Two 60 mm fans, 15 mm thick with holes on a 50 mm square, blow warm air out through the back of a robot's chest. This part holds them on the flat back of an 80 mm square aluminium column. Their centres lie 33 mm either side of the column's middle, and their intake faces stand 28 mm behind the column's back. They must draw freely from the chest. They are fitted from behind, when nobody can reach between them and the column, and a duct then slides 5 mm over their rear edges. The load is only the fans' 70 g and van vibration; 100 a year.

A Z-shaped strip of 2 mm 5052 does it with two bends: a foot on the column, a step back, and an upright face for both fans. The strip is 134 mm wide all the way, so the blank is a plain rectangle with holes and the face ends 4 mm beyond the fans.

The step leaves 26 mm between column and face. Air enters that gap from the top and both sides through about 7,500 mm², against 4,900 mm² for the two 56 mm fan openings, so the gap does not throttle them.

Each fan gets two screws on a diagonal. Their nuts are pressed into the sheet, because a loose nut could not be held in that gap. Two M4 screws hold the foot to the column, below the fans, where a driver reaches them from behind.

CAD program (CadQuery, mm):

```python
"""Fan bracket, in its place in the robot: x and y run from the column's axis, +y to the back, and z from the floor."""

import cadquery as cq

COLUMN = 80
FAN = 60
FAN_HOLES = 50
FAN_X = 33
FAN_Z = 1130
FAN_Y = 68
SHEET, BEND_R = 2, 2
CLEARANCE = {2: 2.4, 2.5: 2.9, 3: 3.4, 4: 4.5, 5: 5.5, 6: 6.6, 8: 9}
CLINCH_HOLE = 4.2
SIDES = (1, -1)

# (x, z) from the middle of the fans
FAN_BRACKET_SCREWS = [(s * 15, -62) for s in SIDES]
FAN_PLACES = [(s * FAN_X, 0) for s in SIDES]
FAN_SCREWS = [(x + s * FAN_HOLES / 2, z - s * FAN_HOLES / 2) for x, z in FAN_PLACES for s in SIDES]
FAN_BRACKET_WIDTH = 134

foot, face = COLUMN / 2, FAN_Y
top, under = FAN_Z - 44 + SHEET / 2, FAN_Z - 44 - SHEET / 2
low, high = FAN_Z - 72, FAN_Z + 35


def bend(y, z):
    """Selects the edge along x at a corner of the section."""
    return cq.selectors.NearestToPointSelector((0, y, z))


# The bent sheet
bracket = (
    cq.Workplane("YZ")
    .polyline([
        (foot, low),
        (foot, top),
        (face - SHEET, top),
        (face - SHEET, high),
        (face, high),
        (face, under),
        (foot + SHEET, under),
        (foot + SHEET, low),
    ])
    .close()
    .extrude(FAN_BRACKET_WIDTH / 2, both=True)
    .edges(bend(foot + SHEET, under) + bend(face - SHEET, top))
    .fillet(BEND_R)
    .edges(bend(foot, top) + bend(face, under))
    .fillet(BEND_R + SHEET)
)

# The fans' openings and their screws
fan_holes = (
    cq.Workplane("XZ", origin=(0, FAN_Y, FAN_Z))
    .pushPoints(FAN_PLACES)
    .circle((FAN - 4) / 2)
    .extrude(SHEET)
)
fan_screw_holes = (
    cq.Workplane("XZ", origin=(0, FAN_Y, FAN_Z))
    .pushPoints(FAN_SCREWS)
    .circle(CLINCH_HOLE / 2)
    .extrude(SHEET)
)

# The screws into the column
column_holes = (
    cq.Workplane("XZ", origin=(0, COLUMN / 2 + SHEET, FAN_Z))
    .pushPoints(FAN_BRACKET_SCREWS)
    .circle(CLEARANCE[4] / 2)
    .extrude(SHEET)
)

result = bracket.cut(fan_holes).cut(fan_screw_holes).cut(column_holes)
```
